Two legs of a scanner frame lean toward each other and must not sway sideways, so a cross of two members ties them together; this is the one nearer the frame. Take the crossing point as datum, on the member's face toward the frame, 9 mm outside the plane of the legs' middle lines. In the plane of that face the legs' inner faces are 332 mm to each side and close in by 13 degrees each going up; they stand 30 degrees off square to it and spread outward. The member runs from one leg, about 70 mm below the datum, to the other, about 65 mm above it, and is welded to both. An M6 bolt joins the two members at the crossing. Sway pulls with about 1 kN. Ten a year, outdoors.

A cross always has one member in tension, so a thin flat is enough. I cut it by laser from 3 mm S235, 25 mm wide. Beside the 6.6 mm bolt hole 18.4 x 3 = 55 mm² is left, and 1 kN gives 18 MPa.

The member rises at 11.7 degrees, while the legs lean 13 degrees the other way or the same way, so its two ends need different angles. The laser cuts both to the line of the legs' faces. It cuts square through the flat, though, and the faces are 30 degrees off square, so each end touches along its inner edge and opens to 1.8 mm at the outer face; the welder fills that groove from outside. Sawn bar would need two set-ups for the same result.

The bolt at the crossing halves the free length and keeps the two flats from rattling on each other.

The model, in build123d:

```python
"""Front inner brace. Origin at the crossing, on the face toward the frame: x across, y up the slope, z outward."""

from math import atan, atan2, cos, degrees, hypot, radians, tan
from build123d import *

CLEAR = {3: 3.4, 4: 4.5, 5: 5.5, 6: 6.6, 8: 9, 10: 11, 12: 12.5}
FOOT_X = 380
FOOT_Y = 588
FOOT_Z = 860
FOOT_R = hypot(FOOT_X, FOOT_Y)
FRAME_LEAN = 25
FLAT_T = 5
FLAT_GAP = 30
BRACE_W, BRACE_T, BRACE_OUT = 25, 3, 9
BRACE_SPAN = {"front": (56, 193), "rear": (70, 328)}  # up the slope from the feet: set the bars' crossing and slope; the true ends fall a little lower
BRACE_TILT = atan(tan(radians(FRAME_LEAN)) * FOOT_Y / FOOT_R)
SIDES = (1, -1)


def holes(d, points=((0, 0),), plane=Plane.XY, depth=None):
    with Locations(*[plane.location * Pos(*p) for p in points]):
        Hole(d / 2, depth)


def leg_radius(z):
    """How far a leg's middle line lies from the frame's axis at height z."""
    return FOOT_R - (z - FOOT_Z) * tan(radians(FRAME_LEAN))


end = "front"
layer = 0

low, high = BRACE_SPAN[end]
inset = ((FLAT_GAP / 2 + FLAT_T) * FOOT_R - (BRACE_OUT + layer * BRACE_T) * cos(BRACE_TILT) * FOOT_X) / FOOT_Y
half = lambda v: leg_radius(FOOT_Z + (v + (low + high) / 2) * cos(BRACE_TILT)) * FOOT_X / FOOT_R - inset
rise = high - low
with BuildPart() as p:
    with BuildSketch():
        Rectangle(4 * FOOT_X, BRACE_W, rotation=SIDES[layer] * degrees(atan2(rise / 2, half(0))))
        Polygon((-half(-rise), -rise), (half(-rise), -rise), (half(rise), rise), (-half(rise), rise), align=None, mode=Mode.INTERSECT)
    extrude(amount=BRACE_T)
    holes(CLEAR[6])

result = p.part
```
